- The silver outer cover over the hood and flanks of a robotic mower's black shell; it gives the machine its look.
- Datum: lawn under the middle of the drive axle, nose toward -y.
- It lies in a recess of the shell, 3.2 mm under the styled outer surface, and must finish level with that surface.
- Ten round seats in the recess, 6.9 mm across, each with a 3.2 mm hole through a 2.5 mm floor. Seat floors at x ±45, y -345, z 149; ±120, -282, 155; ±128, -205, 168; ±100, -75, 197; ±88, 45, 205.
- A separate console surround stands in its middle.
- Styling asks for three vent-like openings on each flank. The shell behind them is closed.
- Sun, rain, hose jets, branches and leaning hands.
- 20,000 a year.

Years of sun decide the material: ASA keeps its toughness outdoors. The double-curved skin with its bosses is injection moulded, and then painted, because metallic pigment in the plastic itself would show flow lines round the six openings.

The wall is 2.9 mm. In a 3.2 mm recess that leaves 0.3 mm beneath, so the panel rests on its bosses and doesn't rock on the shell. The seam round the edge is also 0.3 mm.

Ten 6.4 mm bosses reach down into the shell's seats and take 2.9 mm thread-forming screws from below, so no screw shows and no water stands in a head. The flank openings go right through the panel and let the black shell show. They face sideways, so the mould needs a slide on each flank. The lower edge has a short flat at z 116.9, where the gate's mark stays clear of the shell.

CAD program (build123d, mm):

```python
"""Top panel."""

import math
from functools import cache
from build123d import *

DRAFT = 1
SKIN = [
    # foot x, y | band or arch crease | step or fender root | shoulder | top | blends at root and shoulder | crowns of fender and top
    (0, -389, 0, -387, 74, 0, -383, 84, 0, -376, 151, 0, -250, 198, 2, 14, 0, 7),
    (31, -388, 31, -386, 74, 30, -382, 84, 30, -376, 151, 30, -250, 198, 2, 14, 0, 7),
    (61, -383, 60, -381, 75, 59, -377, 85, 57, -371, 151, 57, -250, 199, 2, 14, 0, 6),
    (87, -374, 86, -372, 76, 85, -368, 86, 80, -364, 150, 73, -250, 202, 2, 13, 0, 4),
    (121, -354, 120, -352, 76, 117, -349, 86, 110, -344, 151, 81, -245, 204, 2, 12, 0, 1),
    (149, -320, 147, -319, 76, 144, -316, 86, 138, -313, 154, 85, -235, 205, 2, 12, 0, 1),
    (166, -279, 164, -279, 76, 161, -278, 86, 153, -278, 157, 87, -223, 206, 2, 12, 0, 3),
    (175, -234, 173, -234, 75, 169, -234, 86, 159, -246, 160, 88, -209, 207, 2, 12, 0, 5),
    (177, -184, 175, -179, 77, 172, -186, 89, 161, -216, 163, 87, -191, 208, 3, 12, 0, 7),
    (178, -158, 174, -156, 98, 169, -165, 108, 157, -185, 166, 84, -168, 209, 5, 12, 0, 8),
    (179, -136, 171, -136, 145, 156, -148, 152, 147, -158, 173, 76, -145, 211, 8, 12, 1, 8),
    (179, -107, 166, -107, 184, 142, -119, 187, 129, -124, 191, 67, -115, 213, 6, 6, 2, 6),
    (179, -66, 163, -67, 210, 133, -71, 208, 120, -72, 209, 62, -70, 216, 4, 4, 2, 2),
    (179, -10, 162, -10, 225, 130, -12, 218, 117, -12, 220, 60, -20, 218, 4, 4, 1, 0),
    (179, 43, 163, 38, 216, 125, 36, 220, 113, 34, 222, 56, 10, 219, 4, 4, 2, 1),
    (178, 88, 162, 82, 186, 111, 72, 216, 101, 65, 220, 50, 20, 220, 4, 4, 4, 1),
    (166, 134, 151, 121, 165, 84, 91, 212, 78, 81, 218, 40, 24, 220, 4, 4, 4, 3),
    (118, 156, 110, 142, 164, 50, 95, 211, 46, 84, 216, 25, 25, 220, 4, 4, 4, 3),
    (54, 161, 52, 148, 165, 25, 95, 211, 23, 85, 216, 12, 25, 220, 4, 4, 4, 3),
    (0, 161, 0, 148, 165, 0, 95, 211, 0, 85, 216, 0, 25, 220, 4, 4, 4, 3),
]
SKIN_FOOT_Z, CREASE_BLEND = 44, 1.5
HOOD_DIP, HOOD_RISE, HOOD_STATIONS = 4, 2, 10  # the hood's middle lies sunk between two ridges, and rises to the surround
HOOD_RIDGE = [(81, -284, 188.5), (75, -312, 177.5), (72, -328, 170.8), (69, -344, 163.6), (67, -354, 158.6), (66, -360, 154.6), (65, -365, 147.5)]  # its crest
PANEL_WALL = 2.9
SEAM = 0.3
PANEL_SIDE = [(-420, 131, 0), (-368, 131, 150), (-292, 139, 8), (-265, 116, 14), (-186, 123, 18), (-154, 163, 50), (-104, 190, 0), (120, 190, 0), (120, 260, 0), (-420, 260, 0)]  # y, z
PANEL_PLAN, PANEL_PLAN_Z = [(204, -420, 0), (204, -218, 0), (120, -110, 70), (117, 44, 50), (80, 85, 45)], 215
BROW_LOW, BROW_HIGH, BROW_Z = [(74, -410, 0), (74, -352, 8)], [(32, -410, 0), (32, -364, 8)], (122, 166)  # the black brow over the nose slot
TAIL_NOTCH = [(39, 72, 8), (62, 96, 0)]
VENTS = [  # y, z
    [(-279, 140, 1), (-259, 123, 5), (-241, 124, 1), (-249, 142, 1)],
    [(-244, 142, 1), (-237, 124, 1), (-216, 126, 1), (-218, 145, 1)],
    [(-213, 145, 1), (-211, 127, 1), (-190, 129, 7), (-175, 150, 1)],
]
DECK_Z, DECK_SLOPE = 220.5, 3.3  # the surround's top, over the axle; it falls toward the nose
SURROUND_FOOT = [(0, -308, 600), (74, -303, 6), (103, -226, 110), (104, -167, 25), (79, -114, 30), (77, 42, 30)]
SURROUND_TOP = [(0, -296, 600), (78, -291, 30), (100, -222, 100), (101, -167, 25), (77, -115, 30), (75, 40, 28)]
SURROUND_DEPTH = 32
NAME_PLATE = [(46, -280, 2), (52, -263, 2)]
PANEL_BOSSES = [(45, -345, 149), (120, -282, 155), (128, -205, 168), (100, -75, 197), (88, 45, 205)]  # x, y, z of the foot
PANEL_GATE_Z = 116.9
SMALL_PILOT = 2.3
SMALL_BOSS = 6.4
SIDE = Plane.YZ
DECK = Plane(origin=(0, 0, DECK_Z)).rotated((DECK_SLOPE, 0, 0))


def lean(height, angle=DRAFT):
    return height * math.tan(math.radians(angle))


def both(points):
    """The left half of an outline, or the left ones of some places, and their mirror image."""
    return [*points, *((-p[0], *p[1:]) for p in reversed(points) if p[0])]


def bends(corners, grow):
    """Corners (x, y, radius), anticlockwise and moved outward by grow, each as its point, its radius and the ways in and out."""
    if sum(a[0] * b[1] - a[1] * b[0] for a, b in zip(corners, corners[1:] + corners[:1])) < 0:
        corners = corners[::-1]
    for before, here, after in zip(corners[-1:] + corners[:-1], corners, corners[1:] + corners[:1]):
        point = Vector(here[:2])
        come, go = (point - Vector(before[:2])).normalized(), (Vector(after[:2]) - point).normalized()
        out = Vector(come.Y + go.Y, -come.X - go.X) / (1 + come.dot(go))
        yield point + out * grow, here[2] and max(here[2] + grow * math.copysign(1, come.cross(go).Z), 0.3), come, go


def outline(corners, grow=0):
    """A closed wire through corners (x, y, radius), moved outward by grow."""
    turns = []
    for point, radius, come, go in bends(corners, grow):
        run = radius * math.tan(abs(math.atan2(come.cross(go).Z, come.dot(go))) / 2)
        turns.append((point - come * run, come, point + go * run))
    edges = []
    for (start, way, end), following in zip(turns, turns[1:] + turns[:1]):
        if (end - start).length > 1e-6:
            edges.append(Edge.make_tangent_arc(start, way, end))
        edges.append(Edge.make_line(end, following[0]))
    return Wire(edges)


def tiers(*levels, on=Plane.XY):
    """A solid with straight flanks through levels (corners, height, grow)."""
    return Solid.make_loft([on * outline(corners, grow).moved(Pos(0, 0, z)) for corners, z, grow in levels], ruled=True)


def block(corners, z0, z1, grow=0, draft=DRAFT, on=Plane.XY):
    """An outline drawn from z0 to z1, narrowing on the way by its draft."""
    return tiers((corners, z0, grow), (corners, z1, grow - lean(abs(z1 - z0), draft)), on=on)


def peg(x, y, d, z0, z1, draft=0.5, on=Plane.XY):
    """A round boss or core pin, d across at z0 and narrowing toward z1."""
    at = Plane(origin=on.from_local_coords((x, y, z0)), x_dir=on.x_dir, z_dir=on.z_dir * math.copysign(1, z1 - z0))
    length = abs(z1 - z0)
    return Solid.make_cone(d / 2, d / 2 - lean(length, draft), length, at) if draft else Solid.make_cylinder(d / 2, length, at)


def whole(body):
    """The symmetric solid whose left half is that of the body."""
    faces = [face for face in body.split(Plane.YZ).faces() if face.center().X > 0.001]
    return Solid(Shell([*faces, *(face.mirror(Plane.YZ) for face in faces)])).fix().clean()


@cache
def skin_net():
    """The stations, refined twice, each as seven corners from the foot to the top and its two blends."""
    rows, flip = SKIN, lambda row: [-v if k in (0, 2, 5, 8, 11) else v for k, v in enumerate(row)]
    for _ in range(2):
        wide = [flip(rows[1]), *rows, flip(rows[-2])]
        rows = [row for a, b, c in zip(wide, wide[1:], wide[2:])
                for row in ([(p + 6 * q + r) / 8 for p, q, r in zip(a, b, c)], [(q + r) / 2 for q, r in zip(b, c)])][:-1]
    net = []
    for k, row in enumerate(rows):
        crease, root, shoulder, top = (Vector(row[i:i + 3]) for i in (2, 5, 8, 11))
        dip, rise = (HOOD_DIP, HOOD_RISE) if k < HOOD_STATIONS else (0, 0)
        corners = [Vector(*row[:2], SKIN_FOOT_Z), crease, (crease + root) / 2 + (0, 0, row[16]), root,
                   shoulder, (shoulder + top) / 2 + (0, 0, row[17] - dip), top + (0, 0, rise)]
        net.append((corners, row[14], row[15]))
    return net


@cache
def skin(depth):
    """The left half of the solid that lies so far under the outer skin."""
    net, mirrored = skin_net(), lambda p: Vector(-p.X, p.Y, p.Z)
    wide = [[mirrored(p) for p in net[1][0]], *(corners for corners, _, _ in net), [mirrored(p) for p in net[-2][0]]]
    profiles = []
    for before, (corners, root_blend, shoulder_blend), after in zip(wide, net, wide[2:]):
        sunk = []
        for j, point in enumerate(corners):
            legs = [b - a for a, b in zip(corners, corners[1:])][max(j - 1, 0):j + 1]
            first, last = ((after[j] - before[j]).cross(leg).normalized() for leg in (legs[0], legs[-1]))
            sunk.append(point - (first + last) * (depth / (1 + first.dot(last))))
        foot, crease, fender, root, shoulder, crown, top = sunk
        toward = lambda a, b, run: a + (b - a).normalized() * min(run, 0.45 * (b - a).length)
        curve = lambda a, b, c: [a, (a + b * 2 + c) / 4, c]
        foot = Vector(foot.X, foot.Y, SKIN_FOOT_Z - depth)
        ends = [toward(crease, foot, CREASE_BLEND), toward(crease, fender, CREASE_BLEND), toward(root, fender, root_blend),
                toward(root, shoulder, root_blend), toward(shoulder, root, shoulder_blend), toward(shoulder, crown, shoulder_blend)]
        cap = Vector(top.X / 2, top.Y / 2 - 50, DECK_Z - depth)
        profiles.append([[foot, ends[0]], curve(ends[0], crease, ends[1]), curve(ends[1], fender, ends[2]), curve(ends[2], root, ends[3]),
                         [ends[3], ends[4]], curve(ends[4], shoulder, ends[5]), curve(ends[5], crown, top), [top, cap]])

    def line(strip, k):
        p = [profile[strip][k] for profile in profiles]
        close = lambda a, b: [Vector(0, (2 * a.Y + b.Y) / 3, (2 * a.Z + b.Z) / 3), Vector(b.X / 3, (2 * a.Y + b.Y) / 3, (2 * a.Z + b.Z) / 3)]
        last = len(p) - 1
        return Edge.make_bspline([*close(p[0], p[1]), *p[1:-1], *close(p[-1], p[-2])[::-1]], [0] * 3 + list(range(last + 1)) + [last] * 3, 3)

    faces = [Shell.make_loft([Wire([line(strip, k)]) for k in range(len(points))]).face() for strip, points in enumerate(profiles[0])]
    caps = [Face(Wire([edge, Edge.make_line(edge @ 1, edge @ 0)])) for edge in (line(0, 0), line(7, 1))]
    middle = Face(Wire([edge for face in faces + caps for edge in face.edges() if abs((edge @ 0.5).X) < 0.001]))
    return Solid(Shell([*faces, *caps, middle])).fix()


def panel_field(grow):
    """The room within the top panel's edge."""
    with BuildPart() as field:
        add(block(PANEL_SIDE, -220, 220, grow, 0, SIDE))
        add(tiers(*((both(PANEL_PLAN), z, grow + lean(z - PANEL_PLAN_Z, 2)) for z in (100, 250))), mode=Mode.INTERSECT)
        add(tiers((both(BROW_LOW), BROW_Z[0], -grow), (both(BROW_HIGH), BROW_Z[1], -grow)), mode=Mode.SUBTRACT)
        add(block(both(TAIL_NOTCH), 195, 240, 1 - grow, 2), mode=Mode.SUBTRACT)
    return field.part


def surround_body(grow):
    top = lambda back: both([(x, y + back * (y < NAME_PLATE[0][1]), r) for x, y, r in SURROUND_TOP])
    return tiers((both(SURROUND_FOOT), -SURROUND_DEPTH + grow, grow), (top(0), -5 + grow / 2, grow),
                 (top(1.5), -1.6 + grow * 0.8, grow - 0.8), (top(4), grow, grow - 3), on=DECK)


def screw_boss(x, y, z, boss=SMALL_BOSS, pilot=SMALL_PILOT):
    """A boss that hangs from a cover down to z, with its pilot hole."""
    return peg(x, y, boss, z, z + 30, -0.5) - peg(x, y, pilot + 0.12, z - 1, z + 31, 0.55)


@cache
def panel_stock():
    """What the top panel keeps of the skin."""
    with BuildPart() as stock:
        add(panel_field(0).split(Plane.XY.offset(PANEL_GATE_Z)))
        add(skin(PANEL_WALL) - [screw_boss(*at) for at in PANEL_BOSSES], mode=Mode.SUBTRACT)
        add(surround_body(SEAM) + block(both(SURROUND_TOP), -6, 20, SEAM - 0.1, 0, DECK), mode=Mode.SUBTRACT)
    return stock.part


def vents():
    return [block(vent, 175, 145, 1.2, 4, SIDE) for vent in VENTS]


@cache
def panel_face():
    """The left half of the skin with the hood's ridge."""
    ridge = Solid.make_loft([Wire.make_polygon([(x, y, z), (x - 10, y, z - 4), (x + 10, y, z - 7)]) for x, y, z in HOOD_RIDGE])
    return skin(0) + ridge


with BuildPart() as left:
    add(panel_face())
    add(panel_stock(), mode=Mode.INTERSECT)
    add(vents(), mode=Mode.SUBTRACT)
with BuildPart() as panel:
    add(whole(left.part))

result = panel.part
```
